Cables pass through the middle of a robot's elbow reducer, and a fixed part must keep them apart from the turning gears and the grease. It mounts on a flat seat in the lower arm, the datum, through a 60 mm bore with an O-ring recess at its mouth, inside a ring of screw heads that leaves 116 mm free. Beyond the seat it passes gears with a 63 mm bore and ends in a 60 mm lip seal, 140 to 149 mm from the seat, which swings about it through 253° at up to 180°/s. Inside, it holds a plastic liner with a 52.1 mm press seat, whose collar and snap bead grip a length of 159.5 mm. The yearly need is 400.

Three diameters are given: 60 mm for the seal, 63 for the gears and 52 for the liner. That leaves a tube with a 4 mm wall and 1.5 mm of air to the gears. I turn it from C45 hollow bar, which saves boring a long hole from solid, and grind the seal's land.

The outside is 59.96 mm, so it slides through the arm's bore. It ends 155 mm from the seat, with a 25° cone that takes 2 mm off the radius, so the lip rides up without being cut. The cone is just over 4 mm long and ends before the seal begins.

At the other end a flange, 90 mm across and 4 thick, closes the O-ring's recess. Four M5 screws on a 76 mm circle hold it, inside the neighbouring screw heads. Overall length is 159 mm, which leaves the liner 0.5 mm between collar and bead.

The part in CadQuery (millimetres):

```python
"""Elbow pipe. The seat in the lower arm lies at z = 86, under the flange; the pipe runs from it toward -Z."""

import math
import cadquery as cq

EDGE = 0.4
SPIGOT_PLAY = 0.04
LEAD_ANGLE = 25
CLEARANCE = 5.5
SCREW_CIRCLE = 76
BOTTOM, SEAT, TOP = -69, 86, 90
SPIGOT = 60 - SPIGOT_PLAY
FLANGE = 90
INSIDE = 52
LEAD = 2

half_section = [
    (INSIDE / 2, BOTTOM),
    (SPIGOT / 2 - LEAD, BOTTOM),
    (SPIGOT / 2, BOTTOM + LEAD / math.tan(math.radians(LEAD_ANGLE))),
    (SPIGOT / 2, SEAT),
    (FLANGE / 2, SEAT),
    (FLANGE / 2, TOP),
    (INSIDE / 2, TOP),
]

part = (
    cq.Workplane("XZ")
    .polyline(half_section)
    .close()
    .revolve(360, (0, 0), (0, 1))
)

# Both rims of the flange and both ends of the bore
part = (
    part.edges("%CIRCLE")
    .filter(lambda e: min(abs(e.radius() - FLANGE / 2), abs(e.radius() - INSIDE / 2)) < 0.01)
    .chamfer(EDGE)
)

# Clearance holes for the flange screws
part = (
    part.faces(">Z")
    .workplane(origin=(0, 0, TOP))
    .polarArray(SCREW_CIRCLE / 2, 45, 360, 4)
    .hole(CLEARANCE)
)

result = part
```
